When a wafer prealigner is set down upright on a bench, one button under its foot bracket touches first. This is that button.

- It sits in a 4.00 mm hole in the bracket's flat underside. The aluminium is about 7 mm thick there, and the hole runs through. The bracket's nearest edge is 6 mm from the hole's centre, and the underside's farthest corner about 120 mm. Its edges are chamfered.
- At the button, the underside must stay at least 4 mm off the bench.
- It may carry the whole unit: 6.5 kg x 9.81 = 64 N.
- The unit may land tilted by several degrees in any direction, on steel or granite that must not be scratched.
- In service the button faces down and hangs free; it must not drop out.
- The room is a cleanroom at 20 to 24 °C.
- 60 are needed a year.

A small round part at 60 a year is turned from bar. Brass C360 cuts cleanly and is softer than a steel or granite bench, so the button marks before the bench does.

The head is 11 mm across, which keeps it within the 6 mm to the bracket's edge, and 4.5 mm high for the 4 mm of clearance asked. Its rim is rounded at 3.5 mm. Where a tilted unit lands on the button, it therefore lands on a curve and not on a corner. A flat of 4 mm remains in the middle; with all 64 N on it, the pressure is 64 / (π/4 x 4²) = 5 MPa.

The button does not land first at every tilt. Toward the underside's farthest corner, anything over atan(4.5 / 120) = 2.1° sets the bracket down before the button. What touches there is a chamfered edge of aluminium, which is also softer than steel or granite, so the edge marks and not the bench.

The stem measures 4.03 mm for a press fit in the 4.00 mm hole, so the button stays in while it hangs, without a screw or adhesive. A taper at the tip starts it straight. At 5 mm long, the stem ends inside the 7 mm of metal.

The model, in build123d:

```python
"""Rest button. Z runs down, toward the bench; the origin is on the hole's axis, in the bracket's underside."""

from build123d import *

DOWN = (0, 0, 1)
PRESS = 0.03
BUTTON_D = 11
BUTTON_HIGH = 4.5
BUTTON_CROWN = 3.5
BUTTON_STEM_D = 4
BUTTON_STEM = 5


def outline(points):
    """A face through corners (u, v) or (u, v, radius)."""
    area = sum(p[0] * q[1] - q[0] * p[1] for p, q in zip(points, [*points[1:], points[0]]))
    with BuildSketch() as sketch:
        Polygon(*[p[:2] for p in points][::1 if area > 0 else -1], align=None)
        for p in points:
            if len(p) > 2:
                fillet(sketch.vertices().sort_by_distance((*p[:2], 0))[0], p[2])
    return sketch.face()


def turned(profile, at=(0, 0, 0), along=DOWN, mode=Mode.ADD):
    """Revolves corners (radius, z) about an axis."""
    revolve(Plane(at, z_dir=along).location * (Plane.XZ * outline(profile)), Axis(at, along), mode=mode)


r = (BUTTON_STEM_D + PRESS) / 2
with BuildPart() as part:
    turned([(0, -BUTTON_STEM), (r - 0.3, -BUTTON_STEM), (r, 0.7 - BUTTON_STEM), (r, 0), (BUTTON_D / 2, 0), (BUTTON_D / 2, BUTTON_HIGH, BUTTON_CROWN), (0, BUTTON_HIGH)])

result = part.part
```
